The toy car needs a rear wing that makes it read as a racer from across a room. It does no aerodynamic work.

It rests on two uprights, 34 mm apart, that end in tabs 6 mm long (along the car) and 2.5 mm thick and high, square to its underside. Datum: midway between those tabs. The seat rises 4° to the rear. A solar panel ends 17 mm ahead of the datum and about 5 mm lower; don't reach over it, or the midday sun is lost. The wheels stand 95 mm apart over their outer faces, which is the widest that the piece may be. Behind the datum there are 20 mm.

Children will pick the 0.65 N car up by it. They also fit it by hand, as the last piece. 20,000 a year; dry, sunny use; the outline may change from batch to batch.

The outline may change between batches, which rules out a dedicated tool, so the wing is laser cut from 2.5 mm plywood.

It is 76 mm wide, with a bowed front and rear edge and an ear at each tip. The front edge reaches 15.2 mm ahead of the datum and so stops short of the panel. A low sun from behind can still throw its shadow there.

Two slots of 2.4 × 5.9 mm at ±17 mm grip the uprights' tabs by 0.1 mm both ways. That is the only fixing, and the wing pulls off again.

The ornament is cut through, so it needs no print: four slanted slits on each side and two chevrons in the middle. The slits are about 1.8 mm wide. The bars between them are only about 1 mm and are the most delicate wood on the piece.

CAD program (build123d, mm):

```python
"""Spoiler."""

from build123d import *

PLY = 2.5  # set to each batch of sheet as measured
GRIP = 0.1  # a slot is so much smaller than its tab, both ways
RIB_X = 17
SPOILER_TAB = 6
SPOILER_HALF = 38
SPOILER_NOSE, SPOILER_CORNER, SPOILER_BACK = -15.2, -4.5, 13
EAR_ROOT, EAR_TIP = (31, 9.7), (34, 15)
SLIT = [(35, 7.6), (30.8, 6), (30.8, 4.1), (35, 5.7)]
SLITS, SLIT_PITCH = 4, 3
CHEVRON = [(0, -1.4), (6.5, 2.8), (6.5, 5.9), (0, 1.7)]
CHEVRON_PITCH = 5.9


def mirrored(half):
    """The whole outline of a half that starts and ends on x = 0."""
    return half + [(-x, y) for x, y in half[-2:0:-1]]


def slot(across, along):
    """A slot that grips a tab of that size."""
    with BuildSketch(mode=Mode.PRIVATE) as hole:
        Rectangle(across - GRIP, along - GRIP)
    return hole.sketch


corner = (SPOILER_HALF, SPOILER_CORNER)
with BuildPart() as spoiler:
    with BuildSketch():
        with BuildLine():
            ear = Polyline(corner, (SPOILER_HALF, EAR_TIP[1]), EAR_TIP, EAR_ROOT)
            mirror(ear, Plane.YZ)
            ThreePointArc(corner, (0, SPOILER_NOSE), (-corner[0], corner[1]))
            ThreePointArc(EAR_ROOT, (0, SPOILER_BACK), (-EAR_ROOT[0], EAR_ROOT[1]))
        make_face()
        with Locations((-RIB_X, 0), (RIB_X, 0)):
            add(slot(PLY, SPOILER_TAB), mode=Mode.SUBTRACT)
        with Locations([(0, -k * SLIT_PITCH) for k in range(SLITS)]):
            Polygon(*SLIT, align=None, mode=Mode.SUBTRACT)
            Polygon(*[(-x, y) for x, y in SLIT[::-1]], align=None, mode=Mode.SUBTRACT)
        with Locations((0, 0), (0, -CHEVRON_PITCH)):
            Polygon(*mirrored(CHEVRON), align=None, mode=Mode.SUBTRACT)
    extrude(amount=PLY)

result = spoiler.part
```
